Nut and release button for a syringe pump's pusher. Distances are from the drive screw's axis, plus toward the user.

It slides in a blind 15 mm bore that crosses the screw at right angles, with its floor at -21 and its mouth at +36.5. Its last 0.5 mm, at the floor, is only 14.5 mm wide. The bore stays dry. The screw is stainless, 3/8-24, 9.525 mm outside, root 7.9, 60 degree V, greased. A spring, 11.5 mm outside and 13 mm long when the nut is engaged, stands on the floor and pushes the nut toward the user with about 15 N. The user presses it back 3 mm to free the screw completely, and it must stop there on the floor. A fixed 7.94 mm guide rod also crosses the bore, at +28.5, parallel to the screw.

The nut drives with 232 N along the screw, and up to 430 N at a stall. We need 1,000 a year.

The spring pushes toward the user, so the thread must be on the far side of the screw, where that push pulls it into mesh. Brass C360 runs well on a stainless screw and cuts easily. Turned to 14.94 mm, it slides in the bore with 0.06 mm of play.

The cross hole keeps its thread on the spring's side only. Toward the user it opens into a slot 10 mm wide, into which the screw moves when the button is pressed. A second slot, 8.4 mm wide, passes the guide rod through the whole stroke and stops the nut from turning.

A 6.5 mm pocket behind the screw holds grease and divides the thread into two jaws, one on each side of the screw. Much of their wedging force then cancels instead of pushing the nut out.

The tail is at -18, which gives the 3 mm stroke to the floor. Its 0.8 mm chamfer clears the narrower end of the bore. A cup 12 mm wide and 10 mm deep takes the spring and leaves 1.75 mm of metal before the pocket. The button stands 11 mm out of the bore.

The model, in CadQuery:

```python
"""Half nut. Button and nut in one; z = 0 on the screw. The thread is left on the side toward the spring."""

from math import radians, tan
import cadquery as cq

ROD_Y = 28.5
SCREW_D, LEAD, THREAD_ANGLE = 9.525, 25.4 / 24, 60  # 3/8-24 UNF, run in PTFE grease
THREAD_TIP = 0.05
HOLDER_X = 1
HOLDER_L = 37.5
BEARING_SINK = 1
PUSHER_X = 113
PUSHER_L = 25
NUT_FLOOR = -21
NUT_D, NUT_CHAMFER, BUTTON_Y, RELEASE = 14.94, 0.8, 47.5, 3
NUT_TAIL = NUT_FLOOR + RELEASE
NUT_MINOR, NUT_MAJOR, NUT_CUP_D, NUT_CUP = 8.1, 9.65, 12, 10
NUT_SLOT_W, NUT_SLOT, ROD_SLOT_W, ROD_SLOT = 10, (2.2, 3.5), 8.4, (-0.5, 3.5)
GREASE_D, GREASE_AT = 6.5, -3
HOLDER_END = HOLDER_X + HOLDER_L
SCREW_X = HOLDER_END - BEARING_SINK  # the screw's shoulder, from which its thread is timed
NUT_X = PUSHER_X + PUSHER_L / 2


def thread_groove(root_d, mouth_d):
    """One turn of the right-hand V groove."""
    tip, mouth = THREAD_TIP / 2, THREAD_TIP / 2 + abs(mouth_d - root_d) / 2 * tan(radians(THREAD_ANGLE / 2))
    helix = cq.Wire.makeHelix(LEAD, LEAD, SCREW_D / 2)
    return (
        cq.Workplane("XZ")
        .polyline([(root_d / 2, -tip), (mouth_d / 2, -mouth), (mouth_d / 2, mouth), (root_d / 2, tip)])
        .close()
        .sweep(cq.Workplane(obj=helix), isFrenet=True)
    )


def nut_slots():
    """The relief into which the screw lets go, and the slot for the front rod."""
    slots = cq.Workplane("YZ")
    for at, (start, end), width in ((0, NUT_SLOT, NUT_SLOT_W), (ROD_Y, ROD_SLOT, ROD_SLOT_W)):
        slots = (
            slots.moveTo(0, at + (start + end) / 2)
            .slot2D(end - start + width, width, 90)
            .extrude(NUT_D, both=True)
        )
    return slots


groove, phase = thread_groove(NUT_MAJOR, NUT_MINOR - 0.05), (SCREW_X + LEAD / 2 - NUT_X) % LEAD
cup = cq.Workplane("XY", origin=(0, 0, NUT_TAIL)).circle(NUT_CUP_D / 2).extrude(NUT_CUP)
bore = (
    cq.Workplane("YZ")
    .circle(NUT_MINOR / 2)
    .extrude(NUT_D, both=True)
    .union(nut_slots())
    .union(cq.Workplane("YZ").moveTo(0, GREASE_AT).circle(GREASE_D / 2).extrude(NUT_D, both=True))
)
nut = (
    cq.Workplane("XY", origin=(0, 0, NUT_TAIL))
    .circle(NUT_D / 2)
    .extrude(BUTTON_Y - NUT_TAIL)
    .edges("%CIRCLE")
    .chamfer(NUT_CHAMFER)
    .cut(cup)
    .cut(bore)
)
turns = [
    groove.val().moved(cq.Location(cq.Plane.named("YZ", origin=(phase + k * LEAD, 0, 0))))
    for k in range(-9, 8)
]

result = cq.Workplane(obj=nut.val().cut(*turns))
```
